In a pipetting head, 384 O-rings lie in open 3.2 mm pockets in the top of a pump block, and this cover, 150 a year, must keep them there while 1.5 mm pistons slide through with an estimated 510 N in all. The pockets form a 24 x 16 grid at 4.5 mm pitch; from its centre, 6 mm guide rods pass at 58.5 mm left and right, and four stripper columns at 59 mm sideways and 27 mm front and back, whose heads, 7.8 mm across and 3 mm thick, must sink level with the cover's top when the piston plate comes down flat onto it. The block offers M3 threads at 15 and 45 mm left and right, 40 mm front and back, and a slide rises 48 mm behind the centre.

Rising pistons drag their O-rings upward, so the cover has to overlap each ring yet never touch a piston. Holes of 1.7 mm do both: 0.1 mm of air round the piston, and 0.75 mm of metal over the ring all round.

The plate is 6061-T6, milled and drilled, 133 x 89 x 6 mm. Screws fit only outside the grid, so it spans 80 mm between their rows. With the piston holes taken out, about 92 mm of width remains, and 510 N spread over the span lifts the middle by 5 x 510 x 80³ / (384 x 69,000 x 1,660) = 0.03 mm. The rings can't escape through that.

The piston plate lands on the top face, so no screw may stand proud. The eight M3 heads are sunk 0.5 mm below it, with 2.5 mm of plate under them. The stripper columns get 8.5 mm holes, wide enough for their heads to sink in.

The part in CadQuery (millimetres):

```python
"""Seal plate. The origin lies 234 mm below the centre of the O-ring grid on the block's top; Z points up."""

import cadquery as cq

COLUMNS, ROWS, PITCH = 24, 16, 4.5  # SBS 384 wells
BARREL_BORE = 1.7
BLOCK_TOP = 234
SEAL_TOP = 240
ROD_D = 6
CLEARANCE, COUNTERBORE = 3.4, 6.5
SCREW_GRIP = 2.5

plate = (
    cq.Workplane("XY", origin=(0, 0, BLOCK_TOP))
    .box(133, 89, SEAL_TOP - BLOCK_TOP, centered=(True, True, False))
    .edges("|Z")
    .fillet(3)
)

plate = (
    plate.faces(">Z")
    .workplane(origin=(0, 0, SEAL_TOP))
    .rarray(117, 1, 2, 1)
    .hole(ROD_D + 0.1)
    .rarray(118, 54, 2, 2)
    .hole(8.5)
    .rarray(30, 80, 4, 2)
    .cboreHole(CLEARANCE, COUNTERBORE, SEAL_TOP - BLOCK_TOP - SCREW_GRIP)
    .rarray(PITCH, PITCH, COLUMNS, ROWS)
    .hole(BARREL_BORE)
)

result = plate
```
